A small motor stands in a cup on a toy quadcopter, and this part shuts it in from above. Heights are from the cup's foot, radii from the motor's axis.

The cup ends at z = 17, where it is 11 mm across. On two opposite flanks it has catches 1.8 mm wide that reach a radius of 6.1 mm, with flat undersides at z = 13.6 and ramps above. The can is 8.5 mm across and its top is at 21.1, or up to 0.2 mm higher on a long one. A 1 mm shaft rises from it to a propeller whose hub starts at 23.7; a 1 mm puller fork must fit under the hub. Before the propeller goes on, a guard is lowered over the cap. Its foot, with an inner radius of 5.85 mm, passes the cap on one side, between the catches, and comes to rest round the cup at z = 14.5.

If someone holds the craft and pulls the propeller off by hand, the can pushes up with 30 N. The motor can run at about 85 °C, so air has to reach it. The cap must go on without tools. 320,000 a year.

The 30 N upward push sets the load path: can, lip, lugs, catches. The lip is 1.2 mm thick with its underside at 21.3, so a long can still fits. The top ends at 22.5 and leaves 1.2 mm for the fork.

Two lugs, each a pair of legs joined by a bar, spring over the catches. The bar lies 0.1 mm under the catch and overlaps it by 0.35 mm. The four legs have about 1.1 mm² each at their narrowest, so 30 N gives 30 / 4.4 = 7 MPa of mean tension in the ABS. The catches pull on the legs' inner side, so bending adds to that, and the hold of a hot cap is to be tested.

The bore narrows from 8.68 to 8.58 mm, so the can itself centres the cap. Four windows of 2.8 × 2.7 mm, each in a raised frame, let heat out beside the top of the can. They cost four slides in the mould, which 320,000 a year can carry. The frames reach a radius of 5.75 mm, so the guard's foot passes them with 0.1 mm to spare. The lugs' own windows are tapered so that the mould's halves can close through them without more slides.

CAD program (CadQuery, mm):

```python
"""Pod cap."""

import math
import cadquery as cq

LEAD_IN = 0.3
DRAFT = 0.6
POD_H = 22.5
POD_D = 11.1
POD_SEAM_D = 11
POD_HEAD_D = 10.7
POD_WAIST, POD_SEAM = 13.6, 17
POD_LIP, POD_MOUTH_D = 1.2, 5.6
CAP_BORE_D, CAP_MOUTH_D, CAP_SET_BACK = 8.58, 8.68, 0.05  # the can centres the cap
WINDOW_W, WINDOW_H = 2.8, 2.7
WINDOW_Z = POD_H - POD_LIP - WINDOW_H
BROW_W, BROW_R, BROW_Z = 4.6, 5.75, 17.8
WINDOW_ANGLES = (45, 135, 225, 315)
LUG_W, LUG_IN, LUG_R, LUG_BAR, LUG_LEG, LUG_SHOULDER = 4.4, 5.75, 6.8, 1.2, 1.2, 1.5
CATCH_PLAY = 0.1
LUG_SILL = POD_WAIST - CATCH_PLAY
SHUT_OFF = 3


def slope(degrees):
    return math.tan(math.radians(degrees))


def turned(outline):
    """A solid of revolution about z from (radius, z) corners."""
    return cq.Workplane("XZ").polyline(outline).close().revolve(360, (0, 0, 0), (0, 1, 0))


def cap_bore():
    top, mouth = POD_H - POD_LIP, CAP_MOUTH_D / 2
    return turned([(0, POD_SEAM), (mouth + LEAD_IN, POD_SEAM), (mouth, POD_SEAM + LEAD_IN), (CAP_BORE_D / 2, top), (POD_MOUTH_D / 2, top), (POD_MOUTH_D / 2 - 0.05, POD_H), (0, POD_H)])


def lug_window():
    """The room between the legs of the lug at +x, from its sill up past the cap's skirt."""
    width, height = LUG_W - 2 * LUG_LEG, POD_H - LUG_SILL
    skirt = POD_SEAM_D / 2 - CAP_SET_BACK
    low, high = width / 2, width / 2 + height * slope(SHUT_OFF)
    between_legs = (
        cq.Workplane("YZ")
        .polyline([(-low, LUG_SILL), (low, LUG_SILL), (high, POD_H), (-high, POD_H)])
        .close()
        .extrude(2 * LUG_R)
    )
    return (
        cq.Workplane("XZ")
        .polyline([(LUG_IN - 0.05, LUG_SILL), (LUG_R + 1, LUG_SILL), (LUG_R + 2, POD_H), (POD_HEAD_D / 2 - 0.1, POD_H), (skirt - 0.05, POD_SEAM)])
        .close()
        .extrude(width, both=True)
        .intersect(between_legs)
    )


def cap_lug():
    """One of the two lugs, toward +x: a pair of legs and a bar."""
    root, tip, top = POD_HEAD_D / 2 - 0.6, LUG_SILL - LUG_BAR, POD_SEAM + LUG_SHOULDER
    lean = (POD_SEAM - tip) * slope(DRAFT)
    half, end = LUG_W / 2, LUG_W / 2 - POD_SEAM * slope(DRAFT)
    width = (
        cq.Workplane("YZ")
        .polyline([(-end, 0), (end, 0), (half, POD_SEAM), (end, 2 * POD_SEAM), (-end, 2 * POD_SEAM), (-half, POD_SEAM)])
        .close()
        .extrude(2 * LUG_R)
    )
    return (
        cq.Workplane("XZ")
        .polyline([(root, POD_SEAM), (LUG_IN - lean, POD_SEAM), (LUG_IN, tip + LEAD_IN), (LUG_IN + LEAD_IN, tip), (LUG_R - lean, tip), (LUG_R, POD_SEAM), (LUG_IN, top), (root, top)])
        .close()
        .extrude(LUG_W, both=True)
        .intersect(width)
    )


def cap_brows():
    """The four raised frames round the cooling windows."""
    bar = (
        cq.Workplane("XY", origin=(0, 0, BROW_Z))
        .rect(3 * BROW_R, BROW_W)
        .extrude(POD_H - BROW_Z, taper=DRAFT)
        .rotate((0, 0, 0), (0, 0, 1), WINDOW_ANGLES[0])
    )
    cross = bar.union(bar.rotate((0, 0, 0), (0, 0, 1), 90))
    return cross.intersect(turned([(0, BROW_Z), (BROW_R - 0.4, BROW_Z), (BROW_R, BROW_Z + 0.6), (BROW_R - 0.1, POD_H - 0.6), (BROW_R - 0.6, POD_H), (0, POD_H)]))


lug = cap_lug().cut(lug_window()).rotate((0, 0, 0), (0, 0, 1), 90)
windows = (
    cq.Workplane("XY", origin=(0, 0, WINDOW_Z))
    .polarArray(POD_D / 2, WINDOW_ANGLES[0], 360, 4)
    .box(POD_D, WINDOW_W, WINDOW_H, centered=(True, True, False))
)

result = (
    turned([(0, POD_SEAM), (POD_SEAM_D / 2 - CAP_SET_BACK, POD_SEAM), (POD_HEAD_D / 2, POD_H - 0.4), (POD_HEAD_D / 2 - 0.4, POD_H), (0, POD_H)])
    .union(lug)
    .union(lug.rotate((0, 0, 0), (0, 0, 1), 180))
    .union(cap_brows())
    .cut(cap_bore())
    .cut(windows)
)
```
